- Hood over the radios and control boards of a camera quadcopter. It keeps off knocks and sun, and lets heat out.
- Datum: ground under the rotors' middle; x left, y rear, z up.
- Seat: top deck, upper face z 93.5, 35 wide. Steel posts, 4.2 mm across, at x ±13, y -113 and -25, end at z 96 and take M3 screws with 7 mm washers.
- Transmitter, 30 x 30, 4 W, at y -90, up to z 106.5.
- Receiver, 13 x 22, at y -149, up to z 97.5.
- Boards up to 50 x 64, at y -72, z 66 to 83, over a lower deck at z 61.
- Three 2.3 mm motor leads leave each side near y -108, z 69. Three more on each side, and two 5 mm supply leads, run out to the rear between z 67 and 77.
- USB plug from the left: y -76, z 77.5.
- Camera axis y -170, z 76; its lens, 14.5 mm across, reaches 20 mm forward and must stop at 35 degrees up. It hangs between two cheeks, at x 11.5 to 16 on each side, with tops at z 91 from y -182 to -147.
- Propeller tips pass at x ±32, above z 84.
- Dry weather. 5,000 a year.

The hood has to be narrow beside the propellers and wide beside the boards. Above the deck it is 40 mm wide, 12 mm from the tips. Lower down, skirts flare to 58 mm and leave about 2 mm beside the larger board.

It is moulded in ASA, which stands sunlight, with 1.6 mm walls and 1 degree of draft. At 5,000 a year the mould pays, even with slides for the openings in the sides and the front.

Four wells, open to the side and the top, reach down to the deck. Their floors are 2.5 mm thick, level with the posts' ends, so the screws press their washers on steel and don't crush the plastic. The hem stays 0.5 mm above both decks, and the front lip 0.3 mm above the camera's cheeks, so only the wells seat.

Air enters through slanted slots in the front and gills in the flares. It leaves through five 22 mm slots in the roof, behind the transmitter. The notches for the motor leads are 18 mm wide, and the left skirt has a 13 x 8 mm USB window. The front lip is placed where the lens touches it at 35 degrees.

The model, in CadQuery:

```python
"""Cover. A hood over the radios, with skirts beside the boards. It stands on the top plate on four wells, with screws of its own."""

import math
import cadquery as cq

STRAP_T, PACK_H, PAD_T = 1.5, 45, 1.5
CLAMP_T, ARM_T, PLATE_T, STANDOFF_L = 3, 7.5, 2.5, 30
Z_CLAMP = STRAP_T + PACK_H + PAD_T
Z_ARM = Z_CLAMP + CLAMP_T
Z_BASE = Z_ARM + ARM_T
Z_DECK = Z_BASE + PLATE_T
Z_TOP = Z_DECK + STANDOFF_L
Z_ROOF = Z_TOP + PLATE_T
DRAFT = 1  # of the mouldings
SLOPE = math.tan(math.radians(DRAFT))
PRESS_NUT_HOLE = 4.2
PIVOT_Y = -170
PIVOT_Z = 76
TILT_MAX = 35
LENS_D = 14.5
COVER_X, COVER_WALL, SKIRT_X, SKIRT_SHOULDER, SKIRT_TOP, COVER_R = 20, 1.6, 29, 73, 87, 0.8
HEM_Z, REAR_HEM_Z = Z_DECK + 0.5, Z_ROOF + 0.5  # clear of the plates, so that the wells alone seat
LIP_Z = Z_TOP + 0.3
LIP_Y = PIVOT_Y - ((LIP_Z - PIVOT_Z) * math.cos(math.radians(TILT_MAX)) - LENS_D / 2) / math.sin(math.radians(TILT_MAX))
COVER_ROOF = [(LIP_Y, LIP_Z + 1), (-160, 115), (-132, 121), (-78, 116), (-32, 99), (-9, 98)]
FLARE_YS, SKIRT_END, SKIRT_RAKE = (-136, -114), -42, 16
LEAD_NOTCH, USB_WINDOW = (-108, 18, 11.5), (-76, 77.5, 13, 8)
WELL_D, WELL_BORE, WELL_X, WELL_YS = 10.6, 7.4, 13, (-113, -25)
POST_L, POST_PLAY = 5, 0.4  # self-clinching posts in the top plate reach through the floors of the wells, and take the force of the screws
WELL_FLOOR = POST_L - PLATE_T
VENTS, VENT_PITCH, VENT_SIZE, VENT_AT, VENT_SLANT = 3, 3.3, (5.2, 1), (12.2, 95.3), 35
GILLS, GILL_PITCH, GILL_SIZE, GILL_AT = 4, 2.2, (8, 1.1), (-124, 64.3)
OUTLETS, OUTLET_PITCH, OUTLET_SIZE, OUTLET_AT = 5, 6, (22, 2.4), 10


def both(points):
    """Each point and its mirror image across the middle plane."""
    return [(side * x, *rest) for x, *rest in points for side in (1, -1)]


WELLS = both([(WELL_X, y) for y in WELL_YS])


def outline(plane, points, inset=0):
    """A polygon through the points on the plane, drawn in by the inset."""
    polygon = cq.Workplane(plane).polyline(points).close()
    return polygon.offset2D(-inset, "intersection") if inset else polygon


def mirrored(half):
    """The points of the outline whose one half runs through the given points."""
    return half + [(-x, y) for x, y in reversed(half)]


def cover_body(inset):
    """The cover's shape, a hood with a skirt, each the meet of its views; with an inset, the room inside it."""
    low, (front, _), (rear, rear_z) = Z_DECK - 3 * COVER_WALL, COVER_ROOF[0], COVER_ROOF[-1]
    hood_x, skirt_x = (lambda z: COVER_X - (z - LIP_Z) * SLOPE), (lambda z: SKIRT_X - (z - HEM_Z) * SLOPE)
    side = [*COVER_ROOF, (rear + (rear_z - low) * SLOPE, low), (front - SKIRT_RAKE, low), (front - SKIRT_RAKE / 2, LIP_Z - 10)]
    hood = mirrored([(hood_x(z), z) for z in (low, 2 * Z_TOP)])
    shoulder, neck = cq.Vector(skirt_x(SKIRT_SHOULDER), SKIRT_SHOULDER), cq.Vector(hood_x(SKIRT_TOP), SKIRT_TOP)
    skirt = mirrored([(skirt_x(low), low), shoulder.toTuple()[:2], (neck + (neck - shoulder) * 0.5).toTuple()[:2]])
    start, end = cq.Vector(hood_x(HEM_Z), FLARE_YS[0]), cq.Vector(SKIRT_X, FLARE_YS[1])
    flare = mirrored([(start * 2 - end).toTuple()[:2], (end * 2 - start).toTuple()[:2], (2 * end.x - start.x, SKIRT_END + SKIRT_RAKE + COVER_WALL)])

    skirts = (
        outline("XZ", skirt, inset)
        .extrude(-2 * front, both=True)
        .intersect(outline(cq.Plane.named("XY", (0, 0, low)), flare, inset).extrude(Z_TOP - low, taper=DRAFT))
    )
    return (
        outline("YZ", side, inset)
        .extrude(2 * SKIRT_X, both=True)
        .intersect(outline("XZ", hood, inset).extrude(-2 * front, both=True))
        .edges()
        .filter(lambda edge: edge.Center().z > Z_DECK and abs(edge.Center().x) > 1)
        .fillet(COVER_R)
        .union(skirts)
    )


def cover_hem():
    """The lower edge of the cover in its side view, from front to rear."""
    (front, _), (rear, _) = COVER_ROOF[0], COVER_ROOF[-1]
    return [(front, LIP_Z), (front + 3 * COVER_WALL, LIP_Z), (FLARE_YS[0] - 2, HEM_Z), (SKIRT_END, HEM_Z), (SKIRT_END + SKIRT_RAKE, Z_TOP), (rear - 4 * COVER_WALL, Z_TOP),
            (rear - 2 * COVER_WALL, REAR_HEM_Z), (rear + 1, REAR_HEM_Z)]


def cover_wells(width, floor):
    """Four round-ended wells, which open to the sides and widen upward."""
    return (
        cq.Workplane("XY", origin=(0, 0, floor))
        .pushPoints(both([(WELL_X + COVER_X / 2, y) for y in WELL_YS]))
        .slot2D(COVER_X + width, width)
        .extrude(STANDOFF_L, taper=-DRAFT)
    )


def meets_well(edge):
    """Whether a well breaks through the roof or a side of the room at this edge."""
    center = edge.Center()
    if center.z < Z_ROOF - 0.1 or min(abs(center.y - y) for y in WELL_YS) > WELL_D / 2 + 0.6:
        return False
    return abs(center.x) > WELL_X + 4 or edge.BoundingBox().zmin > Z_ROOF + 1


def cover_room():
    """The room inside the cover, around the wells."""
    return cover_body(COVER_WALL).cut(cover_wells(WELL_D, Z_ROOF)).edges().filter(meets_well).fillet(COVER_R)


hem, high = cover_hem(), 2 * Z_TOP
part = (
    cover_body(0)
    .cut(cover_room())
    .intersect(outline("YZ", [*hem, (hem[-1][0], high), (hem[0][0], high)]).extrude(2 * SKIRT_X, both=True))
    .cut(cover_wells(WELL_BORE, Z_ROOF + WELL_FLOOR))
)
post_holes = (
    cq.Workplane("XY", origin=(0, 0, Z_ROOF))
    .pushPoints(WELLS)
    .circle((PRESS_NUT_HOLE + POST_PLAY) / 2)
    .extrude(WELL_FLOOR)
)
# slanted vents in the front
vents = (
    cq.Workplane("XZ", origin=(0, COVER_ROOF[1][0], 0))
    .pushPoints([(VENT_AT[0], VENT_AT[1] + k * VENT_PITCH) for k in range(VENTS)])
    .slot2D(*VENT_SIZE, VENT_SLANT)
    .extrude(COVER_ROOF[1][0] - LIP_Y)
)
# gills in the flares, and notches for the motor leads
gills = (
    cq.Workplane("YZ")
    .pushPoints([(GILL_AT[0], GILL_AT[1] + k * GILL_PITCH) for k in range(GILLS)])
    .slot2D(*GILL_SIZE)
    .extrude(SKIRT_X + 1, both=True)
)
lead_notches = (
    cq.Workplane("YZ")
    .center(LEAD_NOTCH[0], Z_DECK)
    .rect(LEAD_NOTCH[1], 2 * LEAD_NOTCH[2])
    .extrude(SKIRT_X + 1, both=True)
    .edges("|X")
    .fillet(COVER_WALL)
)
# for the flight controller's USB plug
usb_window = (
    cq.Workplane("YZ")
    .center(*USB_WINDOW[:2])
    .rect(*USB_WINDOW[2:])
    .extrude(SKIRT_X)
    .edges("|X")
    .fillet(COVER_WALL)
)
# the air leaves through the roof behind the transmitter
outlets = (
    cq.Workplane("XY", origin=(0, 0, Z_ROOF))
    .pushPoints([(0, COVER_ROOF[3][0] + OUTLET_AT + k * OUTLET_PITCH) for k in range(OUTLETS)])
    .slot2D(*OUTLET_SIZE)
    .extrude(STANDOFF_L)
)

result = (
    part.cut(post_holes)
    .cut(vents)
    .cut(vents.mirror("YZ"))
    .cut(gills)
    .cut(lead_notches)
    .cut(usb_window)
    .cut(outlets)
)
```
